- Needed: 400,000 a year, two in each travel adapter.
- Job: pass 5 A from a plug blade that twists 30 degrees to a fixed contact, with steady grip at every angle.
- Datum: the blade's twist axis, at the mounting plane.
- Blade root: 4 x 1.6 mm, centred on the axis, from 3.1 to 7.3 mm above the plane. The swivel's plastic flange covers it from 6.5 mm up, or from 6.3 mm when a plug is pushed in.
- Fixing: a rivet with a 2 mm tail, 9.76 mm from the axis. Its direction is 53.5 degrees from the blade's width in the straight setting; the blade twists away from it.
- Room round the blade: an 8.9 mm hole in a plastic plate. The swivel's stem, 3.6 mm wide, turns in it in line with the blade's width, its inner face 3.65 mm from the axis. The stem's middle is 126.5 degrees from the rivet's direction in the straight setting, and 96.5 degrees fully twisted.
- Contact pressure must not rest on plastic.

Two jaws face each other across the blade root, so their pressure closes through the metal. The strip points straight at the rivet. Its jaws then meet the root near its diagonal: 4.17 mm across in the straight setting, 4.31 mm at most, and 4.16 mm fully twisted. They start 3.7 mm apart, so each spreads only 0.23 to 0.31 mm at any angle.

Phosphor bronze conducts and springs. The strip is 0.4 mm thick, because in 0.6 mm the same spread would strain these short jaws half as much again. It is stamped and bent in a progressive die.

The jaws are 4.2 mm wide and shifted 0.5 mm toward the rivet, to clear the turning stem. They pinch about 5.3 mm above the plane, well inside the root's length. Their tips end at 6.24 mm, only 0.06 mm under the flange when a plug is pushed in. Bent strip and moulded plastic vary by more than that, so the flange can press on the tips. The 3.75 mm straight of each jaw must therefore shrink to 3.55 mm. The tips then end at 6.04 mm, 0.26 mm clear; the jaws start 3.77 mm apart and, being shorter and stiffer, keep their grip within a tenth. The far end has a 2.1 mm hole and cut corners.

The part in CadQuery (millimetres):

```python
"""Wiper."""

import math
import cadquery as cq

UK_X = 6.8
BLADE_PITCH = 12.7
OFFSET = 1  # swivel axis to the blade's middle: the twist opens the pitch to 13.7
HOLE_D = 2.1
TAB_AT, TAB_W = 14.2, 4
WIPER_T, WIPER_W, WIPER_ROOT, WIPER_JAW = 0.4, 4.2, 1.8, [(101, 0.8, 3.75), (-40, 0.8, 0.45)]
WIPER_SHIFT = 0.5  # of its jaws toward the rivet, clear of the swivel's stem
SIDES = (1, -1)
PIVOTS = [(OFFSET, side * BLADE_PITCH / 2) for side in SIDES]  # twist axes of the adapter's two blades, from the adapter's own axis
RIVETS = [(UK_X, side * TAB_AT) for side in SIDES]
WIPER_REACH = math.dist(RIVETS[0], PIVOTS[0])


def leaf(root, bends, width, t):
    """A leaf of strip that runs along y from 0 to its root, and folds up from there."""
    y, z, heading = root, t / 2, 0
    arcs = []
    for angle, radius, length in bends:
        turn = math.copysign(radius + t / 2, angle)
        cy, cz = y - turn * math.sin(heading), z + turn * math.cos(heading)
        sweep = math.radians(angle)
        arc = [
            (cy + turn * math.sin(a), cz - turn * math.cos(a), a)
            for a in (heading, heading + sweep / 2, heading + sweep)
        ]
        arcs.append(arc)
        y, z, heading = arc[-1]
        y += length * math.cos(heading)
        z += length * math.sin(heading)
    tip = (y, z, heading)

    def face(station, side):
        """The point on one face of the strip, beside a station of its middle line."""
        y, z, a = station
        return (y - side * t / 2 * math.sin(a), z + side * t / 2 * math.cos(a))

    profile = cq.Workplane("YZ").moveTo(0, 0)
    for start, middle, end in arcs:
        profile = profile.lineTo(*face(start, -1)).threePointArc(face(middle, -1), face(end, -1))
    profile = profile.lineTo(*face(tip, -1)).lineTo(*face(tip, 1))
    for start, middle, end in reversed(arcs):
        profile = profile.lineTo(*face(end, 1)).threePointArc(face(middle, 1), face(start, 1))
    return profile.lineTo(0, t).close().extrude(width / 2, both=True)


def fork(root, bends, width, t):
    """Two leaves that face each other across y."""
    half = leaf(root, bends, width, t)
    return half.union(half.mirror("XZ"))


def tab_plan(start, eye, width):
    """A strip along x that ends round a hole, with its corners cut off."""
    end, half = eye + TAB_W / 2, width / 2
    return [(start, -half), (end - 0.9, -half), (end, 0.9 - half), (end, half - 0.9), (end - 0.9, half), (start, half)]


# its jaws pinch the blade's root across its diagonal, which hardly changes with the twist
wiper = (
    cq.Workplane("XY")
    .polyline(tab_plan(0, WIPER_REACH, 2 * WIPER_ROOT))
    .close()
    .moveTo(WIPER_REACH, 0)
    .circle(HOLE_D / 2)
    .extrude(WIPER_T)
    .union(fork(WIPER_ROOT, WIPER_JAW, WIPER_W, WIPER_T).translate((WIPER_SHIFT, 0, 0)))
)

result = wiper
```
